Unused shaft openings on a linear axis need closing against dust and fingers. The opening is a 68 H7 bore, 14.5 mm deep from the housing's face, ending on a lip of 65 mm bore. A groove of 69 mm diameter runs round it from 10.85 to 13.5 mm deep. A rotating shaft, 35 mm across, comes up to 11 mm below the face. It runs in a ball bearing behind the lip, which has its own seals.

The closure must lie flush with the face, go in by thumb and stay in through vibration. An opening is seldom put to use later, so the closure may be spoilt when it is taken out, but a fitter must manage that with ordinary hand tools. It may meet bearing grease. We need 900 a year.

I mould a thin cup in PP, which bends without cracking and stands grease. At 900 a year, springy legs and a snap bead in one shot justify a mould.

The face is 67.5 mm across and 2 mm thick. Below a 3 mm rim, six windows divide the wall into six legs. They carry a bead of 68.8 mm, so each leg bends in by 0.4 mm to pass the 68 mm bore, then springs out into the groove. A 45° ramp above the crest holds the cap in. The legs end on the lip, 14.5 mm down, which sets the face flush. The shaft turns freely inside them. Round the face is a gap of 0.25 mm, and 0.2 mm at the rim's foot: fingers, chips and coarse dust stay out, but fine dust can get by, and is left to the bearing's seals.

A flush cap offers no edge to lift. Behind its middle is a spot only 0.8 mm thick and 8 mm across: pierce it, hook the cap out and fit a new one later. Outside, the wall has 1° of draft from the bead up to the face, and over 5° from the crest down. Inside it has 1°, opening toward the legs' ends.

The model, in CadQuery:

```python
"""Bore cap. The middle of its face is the origin, and its legs point down.

HALF_T (the housing's face), LIP_TO and CAP_GROOVE_AT are measured outward from the housing's middle plane.
"""

import math
import cadquery as cq

LEAD_IN = 0.5  # chamfer round the face
HALF_T = 64
LIP_TO = 49.5
CAP_D, CAP_WALL, CAP_DRAFT = 67.5, 2, 1
CAP_BEAD_D = 68.8
CAP_CREST = 0.6
CAP_GROOVE_W = 2.65
CAP_GROOVE_AT = 50.5
CAP_LEGS, CAP_WINDOW, CAP_RIM = 6, 25, 3  # springy legs carry the bead: a thumb pushes it in
CAP_SPOT_D, CAP_SPOT_T = 8, 0.8  # thin spot behind its middle: to take a cap off, pierce it there, hook it out and fit a new one
CAP_L = HALF_T - LIP_TO  # its legs stop on the housing's lip
CAP_BEAD_AT = HALF_T - CAP_GROOVE_AT - CAP_GROOVE_W + 0.5  # the bead's crest begins here, under a ramp of 45 degrees
CAP_SLOPE = math.tan(math.radians(CAP_DRAFT))


def cap_outside():
    """(radius, z) from the middle of the face down to the legs' ends."""
    r, bead = CAP_D / 2, CAP_BEAD_D / 2
    wall = r + CAP_BEAD_AT * CAP_SLOPE
    return [(0, 0), (r - LEAD_IN, 0), (r, -LEAD_IN), (wall, bead - wall - CAP_BEAD_AT), (bead, -CAP_BEAD_AT), (bead, -CAP_BEAD_AT - CAP_CREST), (r, -CAP_BEAD_AT - 2.6),
            (r - (CAP_L - CAP_BEAD_AT) * CAP_SLOPE, -CAP_L)]


inner, near, far = CAP_D / 2 - CAP_WALL, CAP_WINDOW / 2, CAP_WINDOW / 2 + CAP_L * 3 * CAP_SLOPE
cap = (
    cq.Workplane("XZ")
    .polyline(cap_outside() + [(inner + (CAP_L - CAP_WALL) * CAP_SLOPE, -CAP_L), (inner, -CAP_WALL - 0.4), (inner - 0.4, -CAP_WALL),
                               (CAP_SPOT_D, -CAP_WALL), (CAP_SPOT_D / 2, -CAP_SPOT_T), (0, -CAP_SPOT_T)])
    .close()
    .revolve(360, (0, 0, 0), (0, 1, 0))
)
windows = (
    cq.Workplane("XZ")
    .polyline([(-near, -CAP_RIM), (-far, -CAP_RIM - CAP_L), (far, -CAP_RIM - CAP_L), (near, -CAP_RIM)])
    .close()
    .extrude(CAP_D, both=True)
)
for k in range(CAP_LEGS // 2):  # each cut opens two windows
    cap = cap.cut(windows.rotate((0, 0, 0), (0, 0, 1), k * 360 / CAP_LEGS))

result = cap
```
